Two ball bearings carry the rotor of a drone motor. This part keeps their outer rings apart.

- Bearings: 6002, 15 × 32 × 9 mm, in one 32 mm bore of an aluminium housing.
- The lower bearing stands on a shoulder. The upper one is held by a circlip whose near face is 26 mm above that shoulder.
- A second spacer, of 6061-T6 and 20 mm across, turns with the shaft between the inner rings. It is paired 0.02 mm shorter, to preload the bearings.
- Nothing may touch the inner rings or the seals.
- Full lift of 285 N can pass through the part from the lower bearing to the upper one.
- Motor heat; no fluid.
- 20,000 a year.

The 26 mm between shoulder and circlip, less two 9 mm bearings, leaves a ring 8 mm long. That length matters most, because 0.02 mm against the inner spacer sets the preload. Turning and parting off in one chucking keeps the two end faces parallel.

The outside is 31.9 mm, so it drops into the 32 mm bore and still stays central. The inside is 28 mm. This keeps it on the outer rings and 4 mm clear of the turning spacer all round. It is also the bore of a stock 34 × 3 mm tube, so the inside needs no cut.

The section is 184 mm², and 285 N gives 1.6 MPa, so strength decides nothing. I choose 6061-T6 because the inner spacer is of the same alloy: equally warm, the two grow alike, and the 0.02 mm between them stays. A steel ring here would grow about 0.006 mm less than the inner spacer over 60 °C, and lose over a quarter of it.

The model, in CadQuery:

```python
"""Bearing spacer. Its lower face is z = 0, 9 mm above the housing's shoulder; the two bearing heights below count from the axis of the drone's arm."""

import cadquery as cq

BEARING_D = 32
BEARING_W = 9
LOWER_BEARING_Z = 62
UPPER_BEARING_Z = 79
OUTER_SPACER = (BEARING_D - 0.1, 28)
SPACER_L = UPPER_BEARING_Z - LOWER_BEARING_Z - BEARING_W  # paired 0.02 shorter inside, for preload


def ring(outer, inner, height):
    return cq.Workplane("XY").circle(outer / 2).circle(inner / 2).extrude(height)


result = ring(*OUTER_SPACER, SPACER_L)
```
